- Closes the front left corner of a bench machine's base, between two metal rails. It carries no load but takes knocks.
- Datum: x and y inward from the two outer faces, z up from the bench.
- Each rail ends 62.5 mm from the other's outer face. Their outline must carry on round the corner: top at z = 128 with a 6 mm edge radius, upright to z = 102, then under on a 70 mm radius to a plinth 32 mm in, which ends at z = 12.
- A deck covers the top from x = 11.5 and y = 18 inward.
- Floor plate: top at z = 32, corner at (36.5, 36.5), one M4 thread at (51.5, 51.5).
- Mains parts stand inside the base, so a V-0 flame rating is needed.
- Wiped with 70% ethanol; 400 a year.

The outline swells outward on two sides at once, which folded sheet can't follow. Milling it from solid 400 times a year would waste most of the block. I mould it in PC-ABS V0 with 3 mm walls.

The recessed plinth would lock the piece in a mould that opened upward. Opened along the diagonal of the corner, both swellings come free and no slides are needed. The draw must dip 0.6° toward the inside of the base, as the top wall is level and would otherwise have no draft on either face. The foot on the floor plate follows that direction too: its underside is level and its top slopes by 1.2°, so each has 0.6° of draft, and it is 3.5 mm thick at the screw.

The ends stop 0.3 mm short of each rail, so the joints don't bind. The outer upright edge is rounded to 8 mm against knocks. Inside corners have radii of 2 to 5 mm, and 0.75 mm at the foot; the outer crease between swelling and plinth has 1.5 mm. The top wall is cut away from 28 mm inward, where the deck hides it. One countersunk M4 screw holds the piece; its hole lies across the draw, so it is drilled after moulding. How PC-ABS stands repeated wiping with ethanol is to be tested.

CAD program (CadQuery, mm):

```python
"""Corner."""

from math import degrees, radians, sqrt, tan

import cadquery as cq

M4_CLEAR = 4.5
NOSE_R = 70
EDGE_R = 6
WALL = 3
PLINTH, PLINTH_Z, CHASSIS_TOP, BASE_TOP = 32, 12, 32, 128
CORNER_LEG = 62.5
CORNER_R = 8
SEAM = 0.3
DRAFT = 0.6
ROOT_R = WALL / 2
RIB_R = WALL / 4
LEDGE = 48
CORNER_SCREW = 51.5
CORNER_FOOT = 3.5
TOP = 596


def block(near, far, bottom, top):
    """A square block on the diagonal, from near to far in both x and y."""
    side = far - near
    return cq.Workplane("XY").box(side, side, top - bottom, centered=False).translate((near, near, bottom))


def rounded_block(near, far, bottom, top, radius):
    """A block with its upright edge nearest the corner rounded."""
    return block(near, far, bottom, top).edges("|Z").edges("<(1,1,0)").fillet(radius)


def bull_nose(plane, inset=0, reach=120, top=BASE_TOP):
    """The base's swelling in section, measured inward from the nose."""
    return (
        plane.moveTo(inset, top - inset)
        .lineTo(inset, CHASSIS_TOP + NOSE_R)
        .tangentArcPoint((NOSE_R, CHASSIS_TOP + inset), relative=False)
        .lineTo(reach, CHASSIS_TOP + inset)
        .lineTo(reach, top - inset)
        .close()
    )


def inside_corners(part):
    """The edges at which two walls of a moulding meet in a hollow corner."""
    found = []
    faces = part.faces().vals()
    for edge in part.edges().vals():
        if edge.Length() <= 2 * WALL:
            continue
        middle = edge.positionAt(0.5)
        a, b = (face.normalAt(middle) for face in faces if any(edge.isSame(e) for e in face.Edges()))
        if degrees(a.getAngle(b)) > 30 and part.val().isInside(middle + (a - b) * 0.1):
            found.append(edge)
    return found


def corner_body(inset=0, bottom=PLINTH_Z):
    """The corner as a solid, its two noses on x = 0 and y = 0."""
    near, far = PLINTH + inset, CORNER_LEG - SEAM
    nose_x = bull_nose(cq.Workplane("XZ", origin=(0, -10, 0)), inset).extrude(-(far + 10))
    nose_y = bull_nose(cq.Workplane("YZ", origin=(-10, 0, 0)), inset).extrude(far + 10)
    above = cq.Workplane("XY", origin=(0, 0, 41 + inset)).rect(200, 200).extrude(100)
    return (
        nose_x.intersect(nose_y)
        .intersect(above)
        .edges()
        .filter(lambda e: abs(e.Center().x - e.Center().y) < 0.01 and e.Center().x < LEDGE)
        .fillet(CORNER_R - inset)
        .edges(">Z")
        .filter(lambda e: min(e.Center().x, e.Center().y) < CORNER_R)
        .fillet(EDGE_R - inset)
        .union(rounded_block(near, far, bottom, 70, 5 - inset))
    )


def corner_notch():  # under the deck
    return rounded_block(28, 80, 100, TOP, 5)


def corner_shell():
    shell = corner_body().cut(corner_body(WALL, 0)).cut(corner_notch())
    shell = shell.newObject(inside_corners(shell)).fillet(ROOT_R)

    # the foot thins along the diagonal draw
    slope = tan(radians(2 * DRAFT)) / sqrt(2)
    seat = cq.Plane(
        origin=(CORNER_SCREW, CORNER_SCREW, CHASSIS_TOP + CORNER_FOOT),
        xDir=(1, -1, 0),
        normal=(slope, slope, 1),
    )
    foot = block(PLINTH + 2, CORNER_LEG - SEAM, CHASSIS_TOP, 40).cut(
        cq.Workplane(seat).rect(100, 100).extrude(20)
    )
    shell = shell.union(foot)
    return shell.newObject(inside_corners(shell)).fillet(RIB_R)


# countersunk screw hole, open above the sloping seat
screw_hole = (
    cq.Workplane("XZ", origin=(CORNER_SCREW, CORNER_SCREW, CHASSIS_TOP + CORNER_FOOT))
    .polyline(
        [
            (0, -6),
            (M4_CLEAR / 2, -6),
            (M4_CLEAR / 2, M4_CLEAR / 2 - 4.5),
            (4.5, 0),
            (4.5, 6),
            (0, 6),
        ]
    )
    .close()
    .revolve(360, (0, 0, 0), (0, 1, 0))
)

result = corner_shell().cut(screw_hole)
```
